- Spaces the 23 balls of a thin ball bearing that is held oval by a turning cam.
- Datum: the plane of the ball centres; plus is the side it goes in from.
- Balls are 7.5 mm, on a 69.34 mm circle when round. The oval takes them 0.85 mm out and in, and each runs up to 0.43 mm ahead of or behind its even place.
- The inner race reaches out to radius 32.3 mm at the lobes. The outer race comes in to radius 37.0 mm between them.
- A fixed-length sleeve, 68 to 74 mm in diameter, ends at +6.5 mm and may serve as a stop.
- A 64 mm collar on the shaft starts at +4.3 mm.
- It turns at about half the input's 4,800 rpm, in grease.
- Fitted after the balls and both races are together.
- 5,000 a year.

Going in after the balls means a crown: a closed ring on one side, with fingers that hang between the balls. At 5,000 a year PA6-GF30 is moulded in one half against a flat one, with no slides, since every pocket is open along the pull.

The ring stays round while the races are oval. With 65.8 mm inside and 73 mm outside it clears both by about 0.5 mm at their tightest.

Pockets are 8.5 mm wide, which is the ball plus 1.0 mm. Their walls are radial, and the fingers are therefore evenly thick, about 1.0 mm at the ball centres. But radial walls close in on the ball's inner side. Pockets of the ball plus 0.85 mm would leave it only 0.40 mm each way, and a ball that runs 0.43 mm ahead or behind would push a finger by 0.03 mm. At 8.5 mm each ball has 0.47 mm. Large radii join them to a back 2.2 mm thick. Draft is 1 degree.

The ring is 8 mm deep and ends at +6.1 mm. The sleeve, 0.4 mm away, stops it from working out, and the balls stop it the other way.

The part in CadQuery (millimetres):

```python
"""Ball retainer. z = 0 is the outer face of its back, 6.1 mm to the plus side of the ball centres; the fingers point to -z."""

import math
import cadquery as cq

WAVE = 0.85  # the cam stands out so far at its lobes, and in so far between them
WAVE_BORE = 58.928
WAVE_OD = 79.756
WAVE_PCD = (WAVE_BORE + WAVE_OD) / 2
BALL_D = 7.5
BALL_N = 23
RETAINER_ID, RETAINER_OD, RETAINER_H, RETAINER_BACK, RETAINER_DRAFT = 65.8, 73, 8, 2.2, 1
POCKET_W = BALL_D + WAVE + 0.15  # each ball runs half a wave ahead and behind, and the radial walls close in on its inner side
POCKET_R = 3.6

draft = RETAINER_H * math.tan(math.radians(RETAINER_DRAFT))


def ball_pocket(d):
    """Section of a retainer's pocket at that diameter. Its walls are radial, so that the fingers are evenly thick."""
    width = POCKET_W * d / WAVE_PCD - 2 * POCKET_R * math.tan(math.radians(RETAINER_DRAFT))
    top, bottom = -RETAINER_BACK, -RETAINER_BACK - RETAINER_H
    return (
        cq.Sketch()
        .polygon([
            (-width / 2 - draft, bottom),
            (width / 2 + draft, bottom),
            (width / 2, top),
            (-width / 2, top),
            (-width / 2 - draft, bottom),
        ])
        .vertices(">Y")
        .fillet(POCKET_R * d / WAVE_PCD)
        .moved(cq.Location((0, 0, d / 2)))
    )


retainer = (
    cq.Workplane("XZ")
    .polyline([
        (RETAINER_ID / 2, 0),
        (RETAINER_ID / 2 + draft, -RETAINER_H),
        (RETAINER_OD / 2 - draft, -RETAINER_H),
        (RETAINER_OD / 2, 0),
    ])
    .close()
    .revolve(360, (0, 0, 0), (0, 1, 0))
)
slot = cq.Workplane("YZ").placeSketch(ball_pocket(WAVE_BORE), ball_pocket(WAVE_OD)).loft()
for k in range(BALL_N):
    retainer = retainer.cut(slot.rotate((0, 0, 0), (0, 0, 1), 360 * k / BALL_N))

result = retainer
```
